The body is the solid insulation and support of an indoor 10 kV current transformer, closed round its live and earthed parts against condensation, with 1,100 N of side pull at each of two busbar contacts; 6,000 are needed a year, within 300 × 165 mm in plan. Measured from the frame face, the centreline and mid-length, two earthed ring coils 130 mm across share a lengthwise axis 84 mm up, from 62 mm in front to 70 mm behind, and a live conductor passes through them and reaches 124 mm each way. Two 62 mm round contacts end 224 mm up, 60 mm each side of the middle; four M12 frame threads lie 55 mm out, 74 mm in front and 21 mm behind; four terminals face forward 111 mm in front, 24 mm up and 22 mm apart, between two cover seats set back at 33°.

One void-free solid has to insulate, seal and carry load, so the body is silica-filled epoxy, cast round the parts by pressure gelation in a heated steel mould.

- The upper block is 100 mm wide at its base, leans in by 0.5° a side and stops at 222 mm, so the contacts stand 2 mm proud.
- Over the coils a 24 mm bulge on each side leaves 8 mm of resin beside them.
- Pockets under the bulges leave four feet round the frame threads. Shoulders, pockets and 33° end bevels all slope, so mould halves can leave sideways; the front bevels are also the cover seats.
- The 266 mm length puts 9 mm of resin beyond the live conductor.
- Above 48 mm the front overhangs the terminal face by 22 mm, which shelters the wiring. Barriers 3 mm thick part the terminals.
- The block's main edges are rounded to 2 mm.

The part in build123d (millimetres):

```python
"""Body."""

from math import cos, hypot, radians, sin, tan
from build123d import *

LENGTH, WIDTH, HEIGHT, DRAFT, EDGE_R = 266, 100, 222, 0.5, 2
OVERHANG, OVERHANG_Z = 24, 48
BULGE, BEVEL = 24, 33
POCKET_Z, SHOULDER_Z = (17.5, 58), (119, 145)
FOOT_L = 70
SEAM_W, SEAM_DEPTH, SIDE_SEAM_Z, FRONT_SEAM_Z = 0.5, 0.2, (146, 210), 121
BARRIER_T, BARRIER_H, BARRIER_OUT = 3, 16, 4.5
MARK_D, MARK_DEPTH, MARK_X, MARK_Y = 19, 1.5, 34, 91
EJECTOR_D, EJECTOR_DEPTH, EJECTORS = 8, 0.5, [(0, -115), (20, 115)]
LEAN = tan(radians(DRAFT))
STRIP_Y = OVERHANG - LENGTH / 2
CORE_ID, CORE_OD, METERING_W, PROTECTION_W = 76, 116, 30, 70
COIL_Z, COIL_Y = 84, (-40, 28)
PRIMARY_TURNS = 3
CUSHION, WINDING, SCREEN = 3, 3, 1
TAPED = CUSHION + WINDING + SCREEN
COIL_R = CORE_OD / 2 + TAPED
PRIMARY_STRIP, PRIMARY_STRANDS, SLEEVE, SLACK, TURN_EDGE = (10, 0.5), 28, 0.5, 2, 1.5
BARE_W, BARE_H = PRIMARY_STRIP[0], PRIMARY_STRANDS * PRIMARY_STRIP[1]
TURN_W, TURN_H = BARE_W + 2 * SLEEVE, BARE_H + 2 * SLEEVE + SLACK
WRAP = 1.5
MAIN_GAP = 10
LEG_L = 128
EYE_R = (COIL_R + MAIN_GAP + WRAP - TURN_H / 2) / 2
LOOP_R = EYE_R + TURN_H / 2
EYE_Z, TAIL_Y = COIL_Z + LOOP_R, LEG_L / 2 + LOOP_R
PAD_D, PAD_PROUD, PAD_PITCH, BOLT_PITCH = 62, 2, 120, 40
PAD_H, PAD_EDGE, PAD_GROOVE = 40, 3, (14, 5, 2)  # groove: from the face, wide, deep
PAD_Z = HEIGHT + PAD_PROUD
RISER_W, RISER_T, RISER_EDGE, RISER_X, RISER_PAST = 30, 5, 1, 16, 20
HOOK_R, HOOK_L = (BARE_W + RISER_T) / 2, BARE_H + 2
HOOK_Y, TAIL_X, TAIL_H = TAIL_Y + (BARE_H - PAD_PITCH) / 2, RISER_X + RISER_T + BARE_W / 2, PAD_Z - PAD_H - EYE_Z
M12, M6, M5 = (12, 1.75, 10.2, 32, 35), (6, 1, 5, 11, 14), (5, 0.8, 4.2, 7.5, 10)
EDGE, DRILL_POINT = 0.5, 118
TERMINAL_PITCH, TERMINAL_Z, TERMINAL_D, TERMINAL_PROUD = 22, 24, 12, 2
TERMINAL_L, TERMINAL_GROOVE, SOLDER_CUP = 24, (18, 2, 2), (2.2, 4)
TERMINAL_X = [(i - 1.5) * TERMINAL_PITCH for i in range(4)]
LEAD_ANGLES = (-32, -25, 25, 32)
LEAD_D, LEAD_BEND, LEAD_OUT, LEAD_TAIL, LEAD_TURN_Y = 3.5, 9, 10, 10, -60
EARTH_ANGLES = (sum(LEAD_ANGLES[:2]) / 2, sum(LEAD_ANGLES[2:]) / 2)
EARTH_D, EARTH_PITCH = 2, 4
SEAL_AF, SEAL_ALONG, SEAL_Z, SEAL_PROUD = 8, 14.5, 33, 0.1
SEAL_L, SEAL_GROOVE = 15, (11, 2, 1)
MOUNT_X, MOUNT_PITCH, MOUNT_THREAD = 55, 95, (*M12[:3], 20, 24)
MOUNT_AF, MOUNT_HEX_H, MOUNT_D, MOUNT_L, MOUNT_GROOVE = 22, 8, 20, 30, (22, 4, 2)
BRACKET_T, BRACKET_W, BRACKET_ARM, BRACKET_R, SOLDER_GAP = 2, 56, 28, 4, 0.2
FORK_PAST, FORK_R, WINDOW, TAG = 6, 1, (36, 20), (45, 14)
SADDLE_W, SADDLE_L, BLOCK_DRAFT = 44, 36, 2
PEG_D, PEG_PITCH, PEG_PLAY = 6, 28, 0.3
FOOT_Y = [STRIP_Y + FOOT_L / 2 + i * MOUNT_PITCH for i in range(2)]
MOUNTS = [(s * MOUNT_X, y) for y in FOOT_Y for s in (-1, 1)]
SADDLE_Z = MOUNT_HEX_H + BRACKET_T
UP = (Align.CENTER, Align.CENTER, Align.MIN)
DOWN = (Align.CENTER, Align.CENTER, Align.MAX)


def side_x(z):
    """Half width of the drafted block."""
    return WIDTH / 2 - z * LEAN


def on_side(side, z):
    """A place on a long side; its z axis points outward."""
    return Rot(Z=90 * side) * Pos(0, -side_x(z), z) * Rot(X=90 - DRAFT)


def on_bevel(side, along, z):
    """A place on a bevelled corner, from the foot of the terminal strip; its z axis points outward."""
    return Pos(side * side_x(SEAL_Z), 0, z) * Rot(Z=side * BEVEL) * Pos(side * along, 0) * Rot(X=90)


AT_COILS = [Pos(0, y, COIL_Z) * Rot(X=90) * Rot(Z=a) for y, a in zip(COIL_Y, EARTH_ANGLES)]
AT_SADDLES = [Pos(0, y, SADDLE_Z) for y in COIL_Y]
AT_PRIMARY, AT_BRACKET = Pos(Z=EYE_Z), Pos(Z=MOUNT_HEX_H)
AT_PADS = [Rot(Z=a) * Pos(0, -PAD_PITCH / 2, PAD_Z) for a in (0, 180)]
AT_RISERS = [at * Pos(RISER_X + RISER_T / 2, 0, RISER_W / 2 - PAD_H) for at in AT_PADS]
AT_BOLTS = [at * Pos(Y=s * BOLT_PITCH / 2) for at in AT_PADS for s in (-1, 1)]
AT_TERMINALS = [Pos(x, STRIP_Y - TERMINAL_PROUD, TERMINAL_Z) * Rot(X=90) for x in TERMINAL_X]
AT_SEALS = [Pos(Y=STRIP_Y) * on_bevel(s, SEAL_ALONG, SEAL_Z) * Pos(Z=SEAL_PROUD) * Rot(Z=90) for s in (-1, 1)]
AT_MOUNTS = [Pos(x, y) * Rot(X=180) for x, y in MOUNTS]


def ring(bore, outside, width, align=Align.CENTER):
    with BuildPart() as p:
        Cylinder(outside / 2, width, align=align)
        Hole(bore / 2)
    return p.part


def covered(core_w, build):
    """A core with layers of that build on it."""
    with BuildPart() as p:
        add(ring(CORE_ID - 2 * build, CORE_OD + 2 * build, core_w + 2 * build))
        fillet(p.edges().filter_by(GeomType.CIRCLE), build)
    return p.part


def turns_section(turns, wrap):
    with BuildSketch(mode=Mode.PRIVATE) as s:
        RectangleRounded(turns * TURN_W + 2 * wrap, TURN_H + 2 * wrap, TURN_EDGE + wrap)
    return s.face()


def primary_room(wrap):
    """Three turns side by side in the bores; two cross over the coils, and the first and last rise as tails."""
    lower, upper, tail = (turns_section(n, wrap) for n in (PRIMARY_TURNS, PRIMARY_TURNS - 1, 1))
    end, first = Axis((0, -LEG_L / 2, 0), (1, 0, 0)), (PRIMARY_TURNS - 1) * TURN_W / 2
    with BuildPart() as p:
        revolve(Pos(Y=-TAIL_Y) * lower, end, 90)
        revolve(Pos(-TURN_W / 2, -TAIL_Y) * upper, -end, 90)
        extrude(Pos(first, -TAIL_Y) * tail, hypot(TAIL_X - first, TAIL_H), dir=(TAIL_X - first, 0, TAIL_H))
        add(Rot(Z=180) * p.part)
        extrude(Pos(Z=-LOOP_R) * Rot(X=90) * lower, LEG_L / 2, both=True)
        extrude(Pos(Z=LOOP_R) * Rot(X=90) * upper, hypot(TURN_W, LEG_L) / 2, dir=(TURN_W, LEG_L, 0), both=True)
    return p.part


def bare_ends():
    with BuildPart() as p:
        with Locations([(s * TAIL_X, -s * TAIL_Y, TAIL_H) for s in (1, -1)]):
            Box(BARE_W, BARE_H, RISER_W, align=UP)
    return p.part


def make_riser():
    """Its hook gathers all strips of a tail, and is brazed to both edges of each."""
    with BuildPart() as p:
        with BuildLine():
            leg = Line((0, RISER_PAST), (0, -HOOK_Y))
            hook = JernArc(leg @ 1, leg % 1, HOOK_R, 180)
            Line(hook @ 1, hook @ 1 + Vector(0, HOOK_L))
        with BuildSketch(Plane.XZ.offset(-RISER_PAST)):
            RectangleRounded(RISER_T, RISER_W, RISER_EDGE)
        sweep()
    return p.part


def drilled(d, depth):
    """The room of a drilled hole with its point, down from z = 0."""
    with BuildPart() as p:
        with BuildSketch(Plane.XZ):
            Polygon((0, 0), (0, -depth - d / 2 / tan(radians(DRILL_POINT / 2))), (d / 2, -depth), (d / 2, 0), align=None)
        revolve(axis=Axis.Z)
    return p.part


def blind_thread(d, pitch, drill, depth, drill_depth):
    with BuildPart() as p:
        add(drilled(drill, drill_depth))
        Cylinder(d / 2, depth, align=DOWN)
    return p.part


def anchor_groove(d, start, width, depth):
    """The room of a groove that keys an insert into the resin."""
    return Pos(Z=-start) * ring(d - 2 * depth, 2 * d, width, DOWN)


def make_primary_pad():
    with BuildPart() as p:
        Cylinder(PAD_D / 2, PAD_H, align=DOWN)
        chamfer(p.edges().sort_by(Axis.Z)[-1], EDGE)
        fillet(p.edges().sort_by(Axis.Z)[0], PAD_EDGE)
        add(anchor_groove(PAD_D, *PAD_GROOVE), mode=Mode.SUBTRACT)
        # The rebate sets the riser in line with the holes, and keeps the pad from turning in the resin
        with Locations((RISER_X, 0, RISER_W - PAD_H)):
            Box(PAD_D, PAD_D, PAD_H, align=(Align.MIN, Align.CENTER, Align.MAX), mode=Mode.SUBTRACT)
        with GridLocations(0, BOLT_PITCH, 1, 2):
            add(blind_thread(*M12), mode=Mode.SUBTRACT)
    return p.part


def make_terminal_insert():
    """Knurled against turning; its lead is soldered into the cup in the closed end."""
    with BuildPart() as p:
        Cylinder(TERMINAL_D / 2, TERMINAL_L, align=DOWN)
        chamfer(p.edges().sort_by(Axis.Z)[-1], EDGE)
        add([anchor_groove(TERMINAL_D, *TERMINAL_GROOVE), blind_thread(*M6)], mode=Mode.SUBTRACT)
        with Locations(Pos(Z=-TERMINAL_L) * Rot(X=180)):
            add(drilled(*SOLDER_CUP), mode=Mode.SUBTRACT)
    return p.part


def make_cover_insert():
    with BuildPart() as p:
        with BuildSketch():
            RegularPolygon(SEAL_AF / 2, 6, major_radius=False)
        extrude(amount=-SEAL_L)
        add([anchor_groove(SEAL_AF, *SEAL_GROOVE), blind_thread(*M5)], mode=Mode.SUBTRACT)
    return p.part


def make_mounting_insert():
    with BuildPart() as p:
        with BuildSketch():
            RegularPolygon(MOUNT_AF / 2, 6, major_radius=False)
        extrude(amount=-MOUNT_HEX_H)
        Cylinder(MOUNT_D / 2, MOUNT_L, align=DOWN)
        chamfer(p.edges().sort_by(Axis.Z)[0], EDGE)
        add([anchor_groove(MOUNT_D, *MOUNT_GROOVE), blind_thread(*MOUNT_THREAD)], mode=Mode.SUBTRACT)
    return p.part


def make_bracket():
    with BuildPart() as p:
        with BuildSketch() as s:
            with Locations((0, FOOT_Y[0])):
                Rectangle(BRACKET_W, COIL_Y[1] + SADDLE_L / 2 - FOOT_Y[0], align=(Align.CENTER, Align.MIN))
            with Locations([(0, y) for y in FOOT_Y]):
                SlotCenterToCenter(2 * MOUNT_X, BRACKET_ARM)
            with Locations((0, COIL_Y[0] + EARTH_PITCH / 2)):
                Rectangle(*TAG, align=(Align.MAX, Align.CENTER))
            with Locations((0, FOOT_Y[0] + BRACKET_R), (0, sum(COIL_Y) / 2)):
                Rectangle(*WINDOW, mode=Mode.SUBTRACT)
            fillet(s.vertices().filter_by(lambda v: abs(v.X) < MOUNT_X - 1), BRACKET_R)
            with Locations(MOUNTS):
                Circle((MOUNT_D + SOLDER_GAP) / 2, mode=Mode.SUBTRACT)
            Rectangle(2 * (MOUNT_X + FORK_PAST), LENGTH, mode=Mode.INTERSECT)
            fillet(s.vertices().filter_by(lambda v: abs(v.X) > MOUNT_X + 1), FORK_R)
            with Locations([(0, y) for y in COIL_Y]), GridLocations(PEG_PITCH, 0, 2, 1):
                Circle((PEG_D + PEG_PLAY) / 2, mode=Mode.SUBTRACT)
        extrude(amount=BRACKET_T)
    return p.part


def make_saddle():
    """Precast block under a coil, pegged into the bracket."""
    with BuildPart() as p:
        with BuildSketch():
            RectangleRounded(SADDLE_W, SADDLE_L, BRACKET_R)
        extrude(amount=COIL_R / 2, taper=BLOCK_DRAFT)
        with Locations((0, 0, COIL_Z - SADDLE_Z)):
            Cylinder(COIL_R, PROTECTION_W, rotation=(90, 0, 0), mode=Mode.SUBTRACT)
        with BuildSketch(), GridLocations(PEG_PITCH, 0, 2, 1):
            Circle(PEG_D / 2)
        extrude(amount=-BRACKET_T, taper=BLOCK_DRAFT)
    return p.part


def under_coil(angle, r, y):
    return Vector(r * sin(radians(angle)), y, COIL_Z - r * cos(radians(angle)))


def lead_way(i):
    """From a winding, forward under the coils, to the closed end of terminal i."""
    a, y, end = LEAD_ANGLES[i], COIL_Y[i // 2], STRIP_Y - TERMINAL_PROUD + TERMINAL_L
    with BuildLine() as way:
        FilletPolyline(under_coil(a, COIL_R - SCREEN, y), under_coil(a, COIL_R + LEAD_OUT, y), under_coil(a, COIL_R + LEAD_OUT, LEAD_TURN_Y),
                       (TERMINAL_X[i], end + LEAD_TAIL, TERMINAL_Z), (TERMINAL_X[i], end, TERMINAL_Z), radius=LEAD_BEND)
    return way.wire()


def earth_ways(i):
    """From the core of coil i, and from its screen, straight out to the bracket."""
    a, y = EARTH_ANGLES[i], COIL_Y[i]
    far = (COIL_Z - SADDLE_Z) / cos(radians(a))
    return {part: Edge.make_line(under_coil(a, r, y + aside), under_coil(a, far, y + aside))
            for part, r, aside in (("core", CORE_OD / 2, 0), ("screen", COIL_R, (1 - 2 * i) * EARTH_PITCH))}


def wire_room(way, d):
    with BuildPart() as p:
        with BuildSketch(Plane(way @ 0, z_dir=way % 0)):
            Circle(d / 2)  # the resin closes on the sleeve with no gap
        sweep(path=way)
        extrude(p.faces().filter_by(GeomType.PLANE), SCREEN)
    return p.part


def cast_in():
    """Everything that stands in the mould, in its place."""
    solder = Pos(Z=-MOUNT_HEX_H) * ring(MOUNT_D, MOUNT_D + SOLDER_GAP, BRACKET_T, DOWN)
    cup = Pos(Z=-TERMINAL_L) * Rot(X=180) * drilled(*SOLDER_CUP)
    groups = {"primary": (primary_room(WRAP) + bare_ends(), [AT_PRIMARY]), "riser": (make_riser(), AT_RISERS),
              "pad": (make_primary_pad(), AT_PADS),
              "metering": (covered(METERING_W, TAPED), AT_COILS[:1]), "protection": (covered(PROTECTION_W, TAPED), AT_COILS[1:]),
              "saddle": (make_saddle(), AT_SADDLES),
              "bracket": (make_bracket(), [AT_BRACKET]), "mount": (make_mounting_insert() + solder, AT_MOUNTS),
              "terminal": (make_terminal_insert() + cup, AT_TERMINALS), "seal": (make_cover_insert(), AT_SEALS)}
    parts = {f"{name}_{i}": at * part for name, (part, places) in groups.items() for i, at in enumerate(places, 1)}
    wires = [*[wire_room(lead_way(i), LEAD_D) for i in range(len(TERMINAL_X))],
             *[wire_room(way, EARTH_D) for i in range(len(COIL_Y)) for way in earth_ways(i).values()]]
    return parts | {f"lead_{i}": wire for i, wire in enumerate(wires, 1)}


def side_rib(y, length, height):
    """An upright rib with bevelled ends on the +x side."""
    x, a, b = WIDTH / 2, length / 2, length / 2 - BULGE * tan(radians(BEVEL))
    with BuildPart() as p:
        with BuildSketch():
            Polygon((x, y - a), (x + BULGE, y - b), (x + BULGE, y + b), (x, y + a), align=None)
        extrude(amount=height, dir=(-LEAN, 0, 1))
    return p.part


def bulge():
    """The swelling over the coils, with its two feet."""
    with BuildPart() as p:
        with BuildSketch(Plane.XZ):
            Polygon(*[(side_x(z) + out, z) for z, out in zip(POCKET_Z + SHOULDER_Z, (0, BULGE, BULGE, 0))], align=None)
        extrude(amount=LENGTH / 2, both=True)
        add(side_rib(0, -2 * STRIP_Y, HEIGHT), mode=Mode.INTERSECT)
        add([side_rib(y, FOOT_L, COIL_Z) for y in FOOT_Y])
    return p.part


with BuildPart() as p:
    with BuildSketch(Plane.XZ):
        Trapezoid(WIDTH, HEIGHT, 90 - DRAFT, align=(Align.CENTER, Align.MIN))
    extrude(amount=LENGTH / 2, both=True)
    with Locations((0, -LENGTH / 2)):
        Box(2 * WIDTH, 2 * OVERHANG, 2 * OVERHANG_Z, mode=Mode.SUBTRACT)
    add([bulge(), bulge().mirror(Plane.YZ)])
    fillet(p.edges(), EDGE_R)
    # Barriers between the terminals
    with BuildSketch(Plane.XZ.offset(-STRIP_Y)), Locations((0, TERMINAL_Z)), GridLocations(TERMINAL_PITCH, 0, 3, 1):
        SlotOverall(BARRIER_H, BARRIER_T, rotation=90)
    extrude(amount=BARRIER_OUT, taper=BLOCK_DRAFT)
    # Recesses for the polarity marks, and ejector marks
    with Locations([(s * MARK_X, s * MARK_Y, HEIGHT) for s in (-1, 1)]):
        Hole(MARK_D / 2, MARK_DEPTH)
    with Locations([(x, y, HEIGHT) for x, y in EJECTORS]):
        Hole(EJECTOR_D / 2, EJECTOR_DEPTH)
    # Seams of the mould's side and front panels
    with BuildSketch(*[Plane(on_side(s, sum(SIDE_SEAM_Z) / 2)) for s in (-1, 1)]):
        high = SIDE_SEAM_Z[1] - SIDE_SEAM_Z[0]
        Rectangle(-2 * STRIP_Y, high)
        with Locations((0, -SEAM_W)):
            Rectangle(-2 * (STRIP_Y + SEAM_W), high, mode=Mode.SUBTRACT)
    with BuildSketch(Plane.XZ.offset(LENGTH / 2)), Locations((0, FRONT_SEAM_Z)):
        Rectangle(2 * (side_x(FRONT_SEAM_Z) - EDGE_R - SEAM_W), SEAM_W, align=(Align.CENTER, Align.MIN))
    extrude(amount=-SEAM_DEPTH, mode=Mode.SUBTRACT)
    with Locations([(s * side_x(POCKET_Z[0] / 2), -STRIP_Y, POCKET_Z[0] / 2) for s in (-1, 1)]):
        Box(2 * SEAM_DEPTH, SEAM_W, POCKET_Z[0] - 2 * (EDGE_R + SEAM_W), mode=Mode.SUBTRACT)
    # The mould's screws keep the resin out of the threads
    for thread, places in ((M12, AT_BOLTS), (MOUNT_THREAD, AT_MOUNTS), (M6, AT_TERMINALS), (M5, AT_SEALS)):
        add([at * blind_thread(*thread) for at in places], mode=Mode.SUBTRACT)
    add(list(cast_in().values()), mode=Mode.SUBTRACT)

result = p.part
```
